At the rear end of a 25 mm shoulder strap a cord pulls on an eyelet with up to 200 N, and this part reinforces the webbing there. The eyelet's centre lies 16 mm from the fold at the strap's end. Its barrel is 9 mm across and its flange 14 mm. The strap's end is already folded double, with two plies of 1.5 mm and the end of a 1 mm elastic caught between them, and it stays flat only for the first 31 mm; beyond that it bends over the shoulder. The part lies on the outer face, under the flange, and is sewn on before the eyelet is set. It is exposed to sweat and washing. The workshop needs ten a year.

The flange overlaps the cloth by only 2.5 mm all round, so the patch has to stop the webbing from fraying and pulling out under it. I use heavy polyester, 1 mm thick, cut flat by laser. With both plies it makes 4 mm of cloth at the barrel: 200/(8.6 × 4) = 5.8 MPa. I don't count the elastic, which gives way under load, but the eyelet goes through it too and has to close on 5 mm in all.

It is as wide as the strap, 25 mm, and 30 mm long, centred on the eyelet. It then reaches from 1 mm past the fold to the point where the strap starts to bend over the shoulder, and never has to bend itself. The hole is 8.6 mm and grips the 9 mm barrel. Corners of 2 mm radius keep the edge from lifting in the wash.

The part in FreeCAD (millimetres):

```python
"""Strap patch."""

import FreeCAD as App
import Part
from FreeCAD import Vector

WEB_W = 25
CLOTH_T = 1
BAR_R, NIP = 2, 0.2  # the corners' radius, and how much smaller than the barrel the hole is on each side
EYELET_WALL = 0.5
SHOULDER_END = 31
CORD_HOLE_AT = 16
STRAP_EYELET_BORE = 8
CORD_HOLE = STRAP_EYELET_BORE + 2 * (EYELET_WALL - NIP)

length = 2 * (SHOULDER_END - CORD_HOLE_AT)
patch = Part.makeBox(length, WEB_W, CLOTH_T, Vector(-length / 2, -WEB_W / 2, 0))
corners = [
    e for e in patch.Edges
    if e.BoundBox.ZLength > CLOTH_T / 2
]
patch = patch.makeFillet(BAR_R, corners)
patch = patch.cut(Part.makeCylinder(CORD_HOLE / 2, CLOTH_T + 2, Vector(0, 0, -1)))

result = patch
Part.show(result)
```
